This is the front left corner post of a welded sheet-steel cabinet, 800 a year, for dusty building sites. Measure from its outer corner and its foot. The table's underside lies at 682.5 mm. On the front, rails and a door opening begin 74 mm from the corner; on the side, rails and a panel opening begin at 66 mm. Door and panel are 12 mm deep, lie flush with the cabinet's faces and need something to close against. The lips of the rails end at 71 mm above the foot and begin again at 568 mm, and the post must not run into them. Two door hinges are welded on at the front opening's edge, at heights of 341 and 516 mm. On an uneven floor two posts may carry the whole 140 kg machine, so allow 700 N on this one.

Load hardly matters here: about 230 mm² of sheet is left where the section is smallest, so 700 N gives 3 MPa. What counts is stiffness and a clean edge for door and panel. I fold the post from one piece of 1.5 mm DC01, which welds well to the rails. Laser and press brake need no special tool at 800 a year.

Five bends make the section. The corner has faces of 74 and 66 mm. Each then turns in by 12 mm, so door and panel lie flush, and ends in a 14 mm lip that they close against. The two returns also stiffen the free edges, one of which carries the hinges.

The lips run only from 73 to 566 mm above the foot. That leaves 2 mm to the lips of the rails at either end, and the rails can butt against the post without notching by hand. The inside bend radius equals the sheet, 1.5 mm.

The model, in CadQuery:

```python
"""Front left post."""

import cadquery as cq

TABLE_Z = 760
TABLE_T = 2.5
FRAME_T = 1.5
UNDER_TABLE = TABLE_Z - TABLE_T
CAB_Z = 75
SILL_Z, LINTEL_Z = 132, 657
LEFT_POST = 74
POST_SIDE = 66
REBATE, LIP, LIP_GAP = 12, 14, 2

face = LEFT_POST
t = FRAME_T

# the two faces of the folded sheet, from lip to lip
section = [(REBATE, POST_SIDE + LIP), (REBATE, POST_SIDE), (0, POST_SIDE), (0, 0), (face, 0), (face, REBATE), (face + LIP, REBATE)]
back = [
    (REBATE + t, POST_SIDE + LIP),
    (REBATE + t, POST_SIDE - t),
    (t, POST_SIDE - t),
    (t, t),
    (face - t, t),
    (face - t, REBATE + t),
    (face + LIP, REBATE + t),
]

# inside radii are t, outside radii 2 t
inside = [section[1], back[2], back[3], back[4], section[5]]
outside = [back[1], section[2], section[3], section[4], back[5]]


def at_corners(corners):
    """A filter for the upright edges that stand on the given corners."""
    return lambda e: any(abs(e.Center().x - x) < 0.01 and abs(e.Center().y - y) < 0.01 for x, y in corners)


part = (
    cq.Workplane("XY")
    .polyline(section + back[::-1])
    .close()
    .extrude(UNDER_TABLE - CAB_Z)
    .edges("|Z")
    .filter(at_corners(outside))
    .fillet(2 * t)
    .edges("|Z")
    .filter(at_corners(inside))
    .fillet(t)
)

for width, depth in ((20, 100), (100, 20)):
    for low, high in ((CAB_Z, SILL_Z + LIP + LIP_GAP), (LINTEL_Z - LIP - LIP_GAP, UNDER_TABLE)):
        part = part.cut(
            cq.Workplane("XY", origin=(REBATE - FRAME_T, REBATE - FRAME_T, low - CAB_Z))
            .box(width, depth, high - low, centered=False)
        )

result = part
```
